A drone's petrol tank is fitted and removed through its belly, and the opening needs a frame that gives the lid a flat seat. The lid is a flat plate of 148 x 192 mm, held by M3 screws. The curved lower skin lies 0.4 to 5 mm above the lid's plane, and the frame is joined to the skin's inside before the two enter the wing together, between ribs 156 mm apart and walls 200 mm apart, centred on the lid. The tank, 120 mm wide and 170 mm long with its pipes, must pass through. At 6 g the full tank, 0.9 kg, presses on the lid with 53 N. Petrol and rain reach the frame; 150 are needed a year.

One side must follow a curved skin and the other must be flat, with screw seats between. Nylon powder printing makes that in one piece without a tool, and PA12 withstands petrol.

A 2 mm collar, 145 x 189 mm outside, rises through the skin to the flat seat, so the lid overlaps it by 1.5 mm. A 2 mm flange follows the skin's inner face for the glue. It measures 153.8 x 197.8 mm and so keeps 1.1 mm from ribs and walls. Its leading edges are rounded to 1 mm, because it enters blind as the skin is closed.

Six bosses of 8.5 mm hold melted-in M3 inserts, one at each corner and one in the middle of each long side. The 53 N make only 9 N a screw. Between the bosses 127 mm stay free, 3.5 mm on either side of the tank.

The part in build123d (millimetres):

```python
"""Tank frame. The origin is the middle of the lid's seat; x points to the right wing, y aft and z down, out of the belly, so the frame lies at negative z."""

import functools
import math
from build123d import *

TOP = 1
BELLY = -1
HALF_SPAN = 1000
ROOT_LE, ROOT_TE = 875, 45  # leading and trailing edge on the centre line
TIP_LE, TIP_TE = 444, 186
UPPER_POLES = ((0, 0), (0, 4.6), (11, 10), (33, 8.4), (48, 5.2), (60, 4))
LOWER_POLES = ((0, 0), (0, 3.2), (10, 4.8), (30, 4.4), (50, 5), (60, 4))
POLE_SHIFTS = ((1.1, 0), (1.1, 0.5), (0.3, 1), (0, 1), (0, 1), (0, 1))  # aft and inward, for each millimetre of wall
WEDGE = 0.1  # slope of the flat rear faces
SKIN = 0.8
BOND = 0.15  # glue line
INSIDE = SKIN + BOND
SKIN_END = 996
PLY = 3
PLAY = 0.2  # of tabs and slots
BULKHEAD_Y = 686
SERVO_U = 431
SERVO_V = 180
TANK_HATCH_Z = -38.8
TANK_HATCH_SIZE = (148, 192)
LID_R = 5
LID_PROUD = 0.3
LID_LAP = 1.5
LID_SCREW_SPAN = 150
COLLAR_W = 3
FLANGE_W = 4.4
FLANGE_R = 6
FLANGE_T = 2
FRAME_DEPTH = 12
FRAME_BOSS = (8.5, 8)
TUB_WALL = 1.2
BAY_COLLAR_W, FLANGE_LEAD = 2, 1  # the frames between the bay ribs keep 1.1 from ribs and walls, and have a rounded lead-in
INSERT_D = 4
INSERT_HOLE_L = 6
TANK_Y = 567
TANK_SIZE = (120, 136, 68)
CUSHION_T = 15
CUSHION_SQUEEZE = 0.5
TE_SWEEP = math.atan2(TIP_TE - ROOT_TE, HALF_SPAN)
LE_SWEEP = math.atan2(ROOT_LE - TIP_LE, HALF_SPAN)
SLOPE = WEDGE / math.cos(TE_SWEEP)  # of the flat rear faces, square to the trailing edge
FORMER_Y = [TANK_Y + way * ((TANK_SIZE[1] + PLY) / 2 + CUSHION_T - CUSHION_SQUEEZE) for way in (1, -1)]
DOWN = (Align.CENTER, Align.CENTER, Align.MAX)


def leading(x):
    return ROOT_LE - x * math.tan(LE_SWEEP)


def trailing(x):
    return ROOT_TE + x * math.tan(TE_SWEEP)


def poles(x, face, inset):
    """Poles (y, z) of the section's curve on the top or the belly, inset below the outer surface."""
    scale_ = (leading(x) - trailing(x)) / 100
    return [(leading(x) - back * scale_ - inset * aft, face * (high * scale_ + SKIN * (high > 0) - inset * inward))
            for (back, high), (aft, inward) in zip(UPPER_POLES if face == TOP else LOWER_POLES, POLE_SHIFTS)]


def tail(x, face, inset):
    return trailing(x) + max(inset - SKIN, 0) / WEDGE, face * max(SKIN - inset, 0)


def height(x, y, face, inset=INSIDE):
    """z of the top or belly surface over a point of the plan."""
    points = poles(abs(x), face, inset)
    if y <= points[-1][0]:
        return face * (SKIN - inset + WEDGE * (y - trailing(abs(x))))
    low, high, order = 0, 1, len(points) - 1
    for _ in range(40):
        t = (low + high) / 2
        on_y, on_z = (sum(math.comb(order, k) * t**k * (1 - t) ** (order - k) * p[i] for k, p in enumerate(points)) for i in (0, 1))
        low, high = (t, high) if on_y > y else (low, t)
    return on_z


def flank(x, face, inset, at=None):
    """The section's edges on one face, from the leading to the trailing edge."""
    points = [Vector(x if at is None else at, *p) for p in (*poles(x, face, inset), tail(x, face, inset))]
    return [Edge.make_bezier(*points[:-1]), Edge.make_line(*points[-2:])]


@functools.cache
def wing(inset, stations=(-SKIN_END, 0, SKIN_END)):
    """The wing as one solid, inset below its outer surface."""
    sections = []
    for x in stations:
        top, belly = (flank(abs(x), face, inset, x) for face in (TOP, BELLY))
        sections.append(Wire(top + belly + ([Edge.make_line(top[1] @ 1, belly[1] @ 1)] if inset < SKIN else [])))
    return Solid.make_loft(sections, ruled=True)


TRAILING = Location((0, ROOT_TE, 0), (0, 0, math.degrees(TE_SWEEP)))  # x along the right wing's trailing edge, y forward from it, z up
TANK_HATCH = Location((0, (FORMER_Y[1] + BULKHEAD_Y) / 2, TANK_HATCH_Z), (180, 0, 0))
SERVO_SEAT = TRAILING * Location((SERVO_U, SERVO_V, -SLOPE * SERVO_V - SKIN - LID_PROUD), (180 - math.degrees(math.atan(SLOPE)), 0, 0))


def rounded(corners, radius):
    with BuildSketch() as outline:
        with BuildLine():
            FilletPolyline(*corners, radius=radius, close=True)
        make_face()
    return outline.sketch


def shrunk(corners, by):
    """The corners of an anticlockwise outline whose sides have moved in."""
    points, moved = [Vector(*c) for c in corners], []
    for before, here, after in zip(points[-1:] + points, points, points[1:] + points[:1]):
        first, second = (Vector(0, 0, 1).cross(side).normalized() for side in (here - before, after - here))
        corner = here + (first + second) * (by / (1 + first.dot(second)))
        moved.append((corner.X, corner.Y))
    return moved


def oblong(width, length):
    return [(a * width / 2, b * length / 2) for a, b in ((-1, -1), (1, -1), (1, 1), (-1, 1))]


def lid_screws(corners):
    """At each corner, and in the middle of a long side."""
    points = shrunk(corners, LID_LAP + FRAME_BOSS[0] / 2 + 0.5)
    return points + [((a[0] + b[0]) / 2, (a[1] + b[1]) / 2) for a, b in zip(points, points[1:] + points[:1]) if math.dist(a, b) > LID_SCREW_SPAN]


def collar(corners, depth, wall=0):
    with BuildPart() as part:
        extrude(rounded(shrunk(corners, LID_LAP + wall), max(LID_R - LID_LAP - wall, 2)), amount=depth, dir=(0, 0, -1))
    return part.part


def under_skin(seat, inset):
    """The wing's inside as seen from a seat; at the servos the skin is flat."""
    if seat is SERVO_SEAT:
        return Pos(0, 0, -LID_PROUD - inset) * Box(HALF_SPAN, HALF_SPAN, FRAME_DEPTH, align=DOWN, mode=Mode.PRIVATE)
    return seat.inverse() * wing(inset)


def hatch_frame(corners, seat, tub_depth=0, wall=COLLAR_W):
    """A collar that rises through the skin to a flat seat, on a flange that is bonded inside. Only a tub_depth closes it behind; the tank's frame has none and stays open."""
    with BuildPart() as part:
        extrude(rounded(shrunk(corners, LID_LAP - FLANGE_W), FLANGE_R), amount=FRAME_DEPTH, dir=(0, 0, -1))
        add(under_skin(seat, INSIDE), mode=Mode.INTERSECT)
        add(collar(corners, FRAME_DEPTH))
        add([under_skin(seat, INSIDE + FLANGE_T), collar(corners, FRAME_DEPTH, wall)], mode=Mode.SUBTRACT)
        if tub_depth:
            add(collar(corners, tub_depth) - collar(corners, tub_depth - TUB_WALL, TUB_WALL))
        with Locations(lid_screws(corners)):
            Cylinder(FRAME_BOSS[0] / 2, FRAME_BOSS[1], align=DOWN)
            Hole(INSERT_D / 2, INSERT_HOLE_L)
    return part.part


size = TANK_HATCH_SIZE
seat = TANK_HATCH

def enters_first(edge):
    middle = edge @ 0.5
    x, y, z = (seat * Pos(middle)).position
    return (abs(middle.X) > size[0] / 2 or abs(middle.Y) > size[1] / 2) and z > height(x, y, BELLY, INSIDE + FLANGE_T - 2 * PLAY)

with BuildPart() as part:
    add(hatch_frame(oblong(*size), seat, wall=BAY_COLLAR_W))
    fillet(part.edges().filter_by(enters_first), FLANGE_LEAD)

result = part.part
```
